In an engine belt tensioner this part turns an arm against a fixed cup. It needs at least 7.3 Nm at the slack end of a 55° swing and 14.5 Nm in the middle, and it stands between the cup's floor, the datum, and the arm's hub, which widens 50 mm above it. The cup's wall has a radius of at least 25 mm, and the post inside one of up to 14 mm; the lower leg bears on a pocket's side within 33 mm radius near the floor, the upper one on the arm 44 to 49 mm up, also within 33 mm. When the arm is locked, 2° from its loaded end, the legs stand 175° apart; oil mist, salt and 100 °C surround the 50,000 made each year.

The room is a ring about 11 mm wide and 50 mm high, so the wire has to use it well. I take rectangular spring steel wire, 5.6 mm across and 5.2 mm along the axis. Round wire of equal strength would be 6.5 mm thick, need more coils and not fit the height.

With 7.3 coils of 19.5 mm mean radius, the rate is about 0.29 Nm a degree. Wound 85° when locked, the spring gives 9.3 Nm at the slack end, 17 Nm in the middle and 25 Nm at the loaded end. The stress there is about 1,050 MPa, so I ask for wire of 1,700 MPa.

The 6 mm pitch leaves a gap between coils, because coiling thickens the wire's inner edge. Both legs bend outward at 9 mm radius and end 31 mm from the axis. The spring is CNC-coiled, stress-relieved and coated with zinc flake.

The model, in FreeCAD:

```python
"""Torsion spring, drawn as locked. Z = 0 is the middle of the lower leg's wire, 2.6 above the cup's floor."""

import FreeCAD as App
import Part
from FreeCAD import Vector
from math import asin, cos, degrees, radians, sin

BASE_TURN = -35
WINDOW_ANGLES = (-171, -142)
LEG_ANGLE = -30.5
WIRE, WIRE_H = 5.6, 5.2  # across and along the axis; the coils stay apart though coiling thickens their inner edge
WIRE_CORNER = 0.6
COIL_R = 19.5
FULL_COILS = 7
PITCH = 6
LEG_BEND_R = 9
LEG_L = 5
LEG_LEAD = degrees(asin((LEG_BEND_R + WIRE / 2) / (COIL_R + LEG_BEND_R)))  # from the face that a leg lies on to the coil
COIL_START = WINDOW_ANGLES[0] + LEG_LEAD + 0.7  # on the base, allowing for the wall's draft
COIL_END = LEG_ANGLE - LEG_LEAD  # on the arm
COIL_TURN = 360 * FULL_COILS + COIL_END - COIL_START - BASE_TURN
COIL_H = PITCH * COIL_TURN / 360

ORIGIN = Vector(0, 0, 0)
X_AXIS = Vector(1, 0, 0)
Z_AXIS = Vector(0, 0, 1)


def wire_section():
    """The wire's rounded outline, upright at the start of the coil."""
    x = WIRE / 2 - WIRE_CORNER
    y = WIRE_H / 2 - WIRE_CORNER
    corners = [
        Part.makeCircle(WIRE_CORNER, Vector(cx, cy, 0), Z_AXIS, start, start + 90)
        for cx, cy, start in ((x, y, 0), (-x, y, 90), (-x, -y, 180), (x, -y, 270))
    ]
    edges = []
    for i, corner in enumerate(corners):
        edges.append(Part.makeLine(corners[i - 1].Vertexes[-1].Point, corner.Vertexes[0].Point))
        edges.append(corner)
    outline = Part.Wire(edges)
    outline.rotate(ORIGIN, X_AXIS, 90)
    outline.translate(Vector(COIL_R, 0, 0))
    return outline


# Free, it has 85 degrees more of a turn and stands 1.4 longer: that seats its end coils with 40 N. The arm's own bearings hold it along the axis
wire = wire_section()
section = Part.Face(wire)
bend_center = Vector(COIL_R + LEG_BEND_R, 0, 0)
bend = section.revolve(bend_center, Z_AXIS, 90 - LEG_LEAD)
leg_dir = Vector(cos(radians(-LEG_LEAD)), sin(radians(-LEG_LEAD)), 0)
straight = section.rotated(bend_center, Z_AXIS, 90 - LEG_LEAD).extrude(leg_dir * LEG_L)
leg = bend.fuse(straight).removeSplitter()
top_leg = leg.rotated(ORIGIN, X_AXIS, 180).rotated(ORIGIN, Z_AXIS, COIL_TURN).translated(Vector(0, 0, COIL_H))

helix = Part.Wire(Part.makeHelix(PITCH, COIL_H, COIL_R))
coil = helix.makePipeShell([wire], True, True)

result = coil.multiFuse([leg, top_leg])
Part.show(result)
```
